Eight strip heaters warm the outside of a vacuum oven's chamber. Each needs one part that presses it on its flat aluminium spreader: 2,400 a year.

Take the heater's centre on the spreader's face as datum, with x across the heater and y along it. The heater is 38 mm wide, 267 mm long and 10 mm thick. One end is fixed, and the rest must be free to grow lengthwise. Its terminals stand at y -118, and its fixing lug begins at y 113.

A ceramic felt strip, 37 x 196 mm and 10 mm thick when free, lies on the heater and should be squeezed to 6.5 mm. It must not creep out. Two M5 studs rise 12 mm above the spreader, at x -32, y -20 and x 32, y 20. Insulation starts 26 mm above the spreader. The heater reaches 275 °C.

The felt should get the same squeeze on every heater, however hard the nuts are tightened. So the part is a channel with feet that seat on the spreader. Its inside height is 16.5 mm: 10 mm of heater and 6.5 mm of felt.

It is folded from 1.2 mm stainless 304, which stands 275 °C without a coating. Laser and brake make it without a special tool.

The channel is 40 mm wide inside, so the heater has 1 mm on each side and can grow lengthwise under the felt. The top is about 200 mm long and stays clear of terminals and lug. At each end a 24 mm wide tab turns down to 11 mm above the spreader. It holds the felt in, yet passes 1 mm over the heater.

Only two feet, 64 mm long, reach the spreader; elsewhere the sides stop 3.6 mm above it. Each foot has one 6.8 mm hole, which gives an M5 stud 0.9 mm of play all round.

The part in CadQuery (millimetres):

```python
"""Heater brace."""

import cadquery as cq

SKIN = 1.2
HEATER_W = 38
HEATER_T = 10
BRACE_L, BRACE_H, BRACE_STUD, BRACE_TAB, BRACE_FOOT = 200, 16.5, 32, 24, 64
BRACE_HOLES = [(-BRACE_STUD, -20), (BRACE_STUD, 20)]  # (x, y) of the two M5 studs, one in each foot
STUD_HOLE = 6.8


def trough(width, rim, length):
    """Sheet folded down square along both sides, running along X, with its inside width and the height of its rim."""

    def block(w, top, r):
        return (
            cq.Workplane("XY", origin=(0, 0, rim))
            .box(length, w, top - rim, centered=(True, True, False))
            .edges("|X and >Z")
            .fillet(r)
        )

    return block(width + 2 * SKIN, BRACE_H + SKIN, 2 * SKIN).cut(block(width, BRACE_H, SKIN))


def corner(x, z, r):
    """Block from the low corner (x, z) out to the end of the foot, with that corner rounded."""
    return (
        cq.Workplane("XY", origin=(x, 0, z))
        .box(end - x, BRACE_FOOT, BRACE_H / 2 - z, centered=(False, True, False))
        .edges("|Y and <X and <Z")
        .fillet(r)
    )


side, end = HEATER_W / 2 + 1, BRACE_STUD + 10

channel = trough(2 * side, 3 * SKIN, BRACE_L - 3 * SKIN).rotate((0, 0, 0), (0, 0, 1), 90)
tabs = trough(BRACE_L - SKIN, HEATER_T + 1, BRACE_TAB)
foot = corner(side, 0, 2 * SKIN).cut(corner(side + SKIN, SKIN, SKIN))
holes = cq.Workplane("XY").pushPoints(BRACE_HOLES).circle(STUD_HOLE / 2).extrude(5, both=True)

result = channel.union(foot).union(foot.mirror("YZ")).union(tabs).cut(holes)
```
